A pair of track wheels rocks on this part. It turns in the side beam together with two steel side plates, one at each end.

From the middle of the beam outward, both ends alike: a lined bush with a 16 mm bore ends in a flange whose face is at 55.7 mm. Outside it comes a side plate, 6 mm thick, with a 12.2 mm hole. The plates must be clamped firmly to the part, yet keep 0.3 mm from the bush flanges so that the assembly rocks freely. It moves 11.5° each way and is never greased.

In the worst case a whole track's load, 1.2 kN, comes through it, half at each plate. Mud and water reach the ends. Both plates must be removable with spanners. Order quantity: 800 a year, four to each machine.

Clamping the plates without pinching the bushes calls for shoulders. The middle is 15.96 mm across and 112 mm long, so each shoulder stands at 56 mm, 0.3 mm outside the bush flange. The 0.04 mm of running play suits a lined bush.

Each end is 12 mm across for 24 mm, with an M12 thread on the outer 18 mm. The plate takes 6 mm of that, and a washer and lock nut take 16.9, which leaves about 1 mm showing. Overall length is 160 mm.

Half the load, 0.6 kN, acts at the plate's middle, 3 mm outside the shoulder: 1.8 N m on the plain 12 mm end, about 11 MPa. The shoulder matters more. At 25 N m a nut pulls about 10 kN onto a narrow ring of some 68 mm², about 150 MPa. I therefore turn the pin from C45, which takes that pressure.

The model, in FreeCAD:

```python
"""Pivot pin."""

import FreeCAD as App
import Part
from FreeCAD import Vector

FINE_EDGE = 0.3  # on narrow faces
BUSH_D = 16
M12 = 12
BOGIE_IN = 56  # inner face of the plates
PIVOT_PLAY = 0.04
PIN_HALF = 80
PIN_CHAMFER = 1.2


def both_ends(half):
    """The section of a piece that is alike at both ends, from its corners above z = 0."""
    return [(r, -z) for r, z in half[::-1]] + half


def half_section(corners):
    points = [Vector(r, 0, z) for r, z in corners]
    return Part.Face(Part.makePolygon(points + points[:1]))


bush_r = (BUSH_D - PIVOT_PLAY) / 2
end_r = M12 / 2

PIVOT_PIN = both_ends([
    (bush_r, BOGIE_IN - FINE_EDGE),
    (bush_r - FINE_EDGE, BOGIE_IN),
    (end_r, BOGIE_IN),
    (end_r, PIN_HALF - PIN_CHAMFER),
    (end_r - PIN_CHAMFER, PIN_HALF),
    (0, PIN_HALF),
])

result = half_section(PIVOT_PIN).revolve(Vector(0, 0, 0), Vector(0, 0, 1), 360)
Part.show(result)
```
